Door hinges on our air shower are screwed to thin folded sheet, which cannot hold a thread. Design the piece that sits behind the sheet and takes the screws. One design must serve both the door posts and the leaves.

Datum: the hinge's middle screw.

- The hinge flap is 4 mm thick and 65 high, with three M5 x 12 countersunk screws on a vertical line, 22 mm apart.
- Between flap and part lie 1.5 mm of sheet at a post and 2.5 mm at a leaf.
- The flat inside a leaf's edge channel is 39.3 mm wide, centred on the screws. A post offers more. Behind the sheet at least 27 mm is free.

A leaf weighs up to 40 kg, and one of its three hinges may carry it all: 40 x 9.81 = 392 N. Its overhang also pulls the top hinge away from the post with 392 x 358 / 1,565 = 90 N.

Each tunnel has 24, so 4,800 a year. They are sealed in for life.

Three M5 threads have to carry a 392 N leaf in a place that nobody can reach again, so the part is a tapped steel plate, welded in behind the sheet. S235 welds readily to the sheet and taps cleanly. The outline is laser-cut, then the holes are drilled and tapped.

The plate is 5 mm thick, as much as the thread's diameter, which gives about six turns of M5 x 0.8. The 12 mm screw still fills it at a leaf: 12 - 4 - 2.5 = 5.5 mm reaches past the sheet. At a post 6.5 mm does, and there is room behind for the tip.

The width of 36 mm lies flat in the 39.3 mm between the channel's bends, with 1.6 mm to spare at each side. At 80 mm long it reaches 7.5 mm past the flap at both ends, so the load enters the thin sheet over a longer stretch than the flap covers. The plate is symmetrical and cannot be welded in the wrong way round.

The part in build123d (millimetres):

```python
"""Hinge backing."""

from build123d import *

def grid(xs, ys):
    return [(x, y) for x in xs for y in ys]


def row(pitch, count, middle=0):
    return [middle + pitch * (k - (count - 1) / 2) for k in range(count)]


BACKING_W = 36
BACKING_T = 5
HINGE_BACKING = (BACKING_W, 80)
FLAP_SCREWS = grid([0], row(22, 3))
MIDDLE = [(0, 0)]


def oblongs(size, spots, corner):
    with BuildSketch() as outline:
        with Locations(*spots):
            RectangleRounded(*size, corner) if corner else Rectangle(*size)
    return outline.sketch


def blank(size, t, corner=0, at=(0, 0), z=0):
    extrude(Plane.XY.offset(z) * oblongs(size, [at], corner), t)


def holes(d, spots=MIDDLE, on=Plane.XY, reach=5):
    with Locations(*[on.location * Pos(*spot) for spot in spots]):
        Cylinder(d / 2, 2 * reach, mode=Mode.SUBTRACT)


size = HINGE_BACKING
t = BACKING_T
bore = 5
spots = FLAP_SCREWS

with BuildPart() as plate:
    blank(size, t, 2)
    holes(bore, spots, reach=t)

result = plate.part
```
